An optical encoder behind a warm servo motor needs a carrier that centres its detector on the shaft. Datum: bracket's rear face z = 0 on the axis, z away from the motor, angles anticlockwise from the encoder side.

- Bracket: 10 H7 hole; M2 threads at radius 13.9, 45° and 210°. The base must turn 5° each way for trimming.
- A 5.9 mm shaft passes through.
- Detector board lies at z 1.6, 0.8 mm thick, with 1.3 mm holes at x ±5.1, y −6.7. Eight solder tails at 1.27 mm pitch, y −13.5, stick 0.6 mm out below it.
- A 20 mm disc spins at z 3.75 to 4.75.
- The upper unit rests at z 8.9, radius 13.2, 0° and 180°; its 2.2 mm tapping screws reach 6.3 mm down.
- Surrounding wall at 17 mm radius.
- 20,000 a year.

Position must hold while the motor heats up, so I mould the base in PPS-GF40, which stays stiff and creeps little. A moulded diameter isn't accurate enough to centre the detector, so the 9.98 mm pilot is turned afterwards. It is 1.5 mm long, with a 7.4 mm bore round the shaft.

The plate is 32.4 mm across and 1.6 mm thick. Two curved slots, 2.2 mm wide, let the M2 screws travel 5° each way. Their uneven angles let the base go on one way only. A slot of 10.8 × 1.5 mm clears the solder tails, and two 1.1 mm pegs locate the board.

Two pillars 7.3 mm high carry the upper unit. They are 4.7 mm at the foot, so their inner sides stand 0.85 mm clear of the disc's edge. Tapered holes 7.7 mm deep, 1.85 mm at the mouth, take the tapping screws.

The part in CadQuery (millimetres):

```python
"""Encoder base. z = 0 lies on the rear bracket."""

import math
import cadquery as cq

REAR_HOLE = 10
ENCODER_TURN = 180  # the encoder sits half a turn round from the motor's own angles
BASE_D = 32.4
BASE_T = 1.6
BASE_PILOT_D, BASE_PILOT_L, BASE_HOLE = REAR_HOLE - 0.02, 1.5, 7.4  # the pilot is turned, so that the detector's slit mask stays within 0.03 of the disc's tracks
BASE_SCREW_R, BASE_SCREW_ANGLES, PHASING = 13.9, (30, 225), 5  # in the motor's own angles; the base goes on one way only, and its slots let it turn for trimming
PILLAR_R, PILLAR_ANGLES, PILLAR_D, PILLAR_H, PILLAR_HOLE, MOULD_DRAFT = 13.2, (0, 180), 4.7, 7.3, 1.75, 1
HEADER_R = 13.5
HEADER_PITCH = 1.27
HEADER_SIGNALS = ("W", "V", "U", "GND", "+5V", "A", "B", "Z")
HEADER_PINS = len(HEADER_SIGNALS)
DETECTOR_T = 0.8
DETECTOR_PEGS = ((-5.1, -6.7), (5.1, -6.7))
DETECTOR_PEG_D = 1.1
HUB_CHAMFER = 0.3
HOOD_HOLE = 2.2


def polar(radius, angle):
    return radius * math.cos(math.radians(angle)), radius * math.sin(math.radians(angle))


def base_screw_angles():
    """The screws' angles from the brief's datum: 210 and 45."""
    return [(a - ENCODER_TURN) % 360 for a in BASE_SCREW_ANGLES]


def arc_slot(radius, start, end, width):
    """A round-ended slot along an arc about the axis, as deep as the base."""
    inner, outer, middle = radius - width / 2, radius + width / 2, (start + end) / 2
    (sx, sy), (sdx, sdy) = polar(radius, start), polar(width / 2, start - 90)
    (ex, ey), (edx, edy) = polar(radius, end), polar(width / 2, end + 90)
    return (
        cq.Workplane("XY")
        .moveTo(*polar(outer, start))
        .threePointArc(polar(outer, middle), polar(outer, end))
        .threePointArc((ex + edx, ey + edy), polar(inner, end))
        .threePointArc(polar(inner, middle), polar(inner, start))
        .threePointArc((sx + sdx, sy + sdy), polar(outer, start))
        .close()
        .extrude(BASE_T, both=True)
    )


pilot = (
    cq.Workplane("XY")
    .circle(BASE_PILOT_D / 2)
    .extrude(-BASE_PILOT_L)
    .faces("<Z")
    .edges()
    .chamfer(HUB_CHAMFER)
)
pillars = (
    cq.Workplane("XY", origin=(0, 0, BASE_T))
    .pushPoints([polar(PILLAR_R, a) for a in PILLAR_ANGLES])
    .circle(PILLAR_D / 2)
    .extrude(PILLAR_H, taper=MOULD_DRAFT)
)
pegs = (
    cq.Workplane("XY", origin=(0, 0, BASE_T))
    .pushPoints(DETECTOR_PEGS)
    .circle(DETECTOR_PEG_D / 2)
    .extrude(DETECTOR_T)
)
base = cq.Workplane("XY").circle(BASE_D / 2).extrude(BASE_T).union(pilot).union(pillars).union(pegs)

hole_r = PILLAR_HOLE / 2 + 0.05
hole_depth = PILLAR_H + BASE_T / 4
hole_end_r = hole_r - hole_depth * math.tan(math.radians(MOULD_DRAFT / 2))
for a in PILLAR_ANGLES:
    top = cq.Vector(*polar(PILLAR_R, a), BASE_T + PILLAR_H)
    base = base.cut(
        cq.Workplane(obj=cq.Solid.makeCone(hole_r, hole_end_r, hole_depth, top, cq.Vector(0, 0, -1)))
    )

base = base.cut(cq.Workplane("XY").circle(BASE_HOLE / 2).extrude(BASE_T, both=True))
for a in base_screw_angles():
    base = base.cut(arc_slot(BASE_SCREW_R, a - PHASING, a + PHASING, HOOD_HOLE))
base = base.cut(
    cq.Workplane("XY")
    .center(0, -HEADER_R)
    .slot2D((HEADER_PINS + 0.5) * HEADER_PITCH, 1.5)  # room for the header's solder joints
    .extrude(BASE_T, both=True)
)

result = base
```
